Inside a swing drive, this hub joins a bronze worm-wheel rim to the steel tube it turns, and stops the swing at both ends. Take the face of the locknut's tab washer as z = 0. The tube has a hexagon 69.9 mm across flats from z = 3, and the hub is clamped between that washer and a shim, 80 × 100 mm, at z = 44. The rim has a 112 mm bore from z = 0 to 12, eight M10 threads and two 9.98 mm dowel holes midway between threads on a 136 mm circle. From z = 12 to 26 it is recessed to 156 mm. Fixed stop faces stand 173° apart at z = 34 to 43, between radii of 48.3 and 75 mm, and must allow 149° of swing, centred on a hexagon corner. Their inner edges are rounded at 6 mm, and their outer ends have 4 mm fillets. A fixed bearing housing stands beyond them, from z = 44. Torque reaches 4,400 Nm holding and 2,200 Nm against a stop. The drive runs in grease; 120 hubs are needed a year.

Torque of 4,400 Nm through a hexagon calls for a tough steel, so the hub is 42CrMo4. It is turned, milled round the stop lug, and broached for the hexagon at 70 mm across flats. That gives 0.05 mm of play on each flat. A cone at the shim end leads the tube in.

A spigot of 111.96 mm centres the rim, and a 10 mm flange behind it takes the eight screws. The two dowel holes are reamed through rim and hub together, so both pins fit tightly.

The stop faces are 173° apart and the swing is 149°, which leaves 24° for the lug. It reaches from the 48 mm hub radius to 71 mm and is 21 mm long, rooted on both hub and flange. At 2,200 Nm it takes 37 kN at a radius of about 60 mm. Over a root of 20 × 21 mm that is 88 MPa in average shear. Bending asks more: 37 kN at 12 mm from the root is 444 Nm, which over a section modulus of 1,400 mm³ makes 317 MPa, with no help counted from the flange. Quenched and tempered, 42CrMo4 yields at 550 MPa or more in this size, so the lug holds, and 5 mm fillets ease the corners.

CAD program (CadQuery, mm):

```python
"""Wheel hub. The tab washer's face, z = 0 in the brief, is at z = 226 here."""

import math
import cadquery as cq

STOP_LUG = 12
STOP_R = 71
TUBE_HEX = 70
INNER_BEARING = 270
SEAT = 0.01
PLAY = 0.02
CLEARANCE = {3: 3.4, 4: 4.5, 5: 5.5, 6: 6.6, 8: 9, 10: 11}


def sin(degrees):
    return math.sin(math.radians(degrees))


def cos(degrees):
    return math.cos(math.radians(degrees))


def polar(r, angle, centre=(0, 0)):
    return (centre[0] + r * cos(angle), centre[1] + r * sin(angle))


def bolt_circle(d, count, first=0):
    return [polar(d / 2, first + k * 360 / count) for k in range(count)]


def chamfered(profile):
    """A turned profile of (r, z) or (r, z, chamfer) as plain corners."""
    corners = []
    for k, (r, z, *size) in enumerate(profile):
        for other in (profile[k - 1], profile[(k + 1) % len(profile)]) if size else ():
            share = size[0] / math.dist((r, z), other[:2])
            corners.append((r + (other[0] - r) * share, z + (other[1] - z) * share))
        if not size:
            corners.append((r, z))
    return corners


WHEEL_WEB = 226
RIM_SEAT = 238
HUB_FACE = 248
RIM_SCREWS, RIM_DOWELS = bolt_circle(136, 8, 22.5), bolt_circle(136, 2, 90)
RIM_DOWEL_HOLE = 10 - 2 * SEAT
HUB_R, STOP_TO = 48, INNER_BEARING - 1
WHEEL_HUB = [
    (TUBE_HEX / 2, WHEEL_WEB, 0.5), (56 - PLAY, WHEEL_WEB, 0.5), (56 - PLAY, RIM_SEAT), (77, RIM_SEAT, 0.5), (77, HUB_FACE, 0.5), (STOP_R, HUB_FACE), (STOP_R, STOP_TO), (HUB_R, STOP_TO),
    (HUB_R, INNER_BEARING), (41.5, INNER_BEARING), (TUBE_HEX / 2, INNER_BEARING - 4),
]  # the cone leads the tube's hexagon in


def keyhole(plane, height, hub, reach, half, root, tip):
    """A circle with a sector on its x side, rounded at the sector's root and tip."""
    sector = (
        plane.lineTo(*polar(reach, -half))
        .threePointArc((reach, 0), polar(reach, half))
        .close()
        .extrude(height)
    )
    return (
        plane.circle(hub).extrude(height)
        .union(sector)
        .edges("|Z").edges("<X").fillet(root)
        .edges("|Z").edges(">X").fillet(tip)
    )


hub = cq.Workplane("XZ").polyline(chamfered(WHEEL_HUB)).close().revolve(360, (0, 0, 0), (0, 1, 0))

# what stays is the stop lug
face = cq.Workplane("XY", origin=(0, 0, HUB_FACE))
height = STOP_TO - HUB_FACE
hub = hub.cut(
    face.circle(STOP_R + 1).extrude(height)
    .cut(keyhole(face, height, HUB_R, STOP_R, STOP_LUG, 5, 1))
)

hub = hub.cut(
    cq.Workplane("XY")
    .polygon(6, TUBE_HEX / cos(30))
    .pushPoints(RIM_SCREWS).circle(CLEARANCE[10] / 2)
    .pushPoints(RIM_DOWELS).circle(RIM_DOWEL_HOLE / 2)
    .extrude(INNER_BEARING)
)

result = hub
```
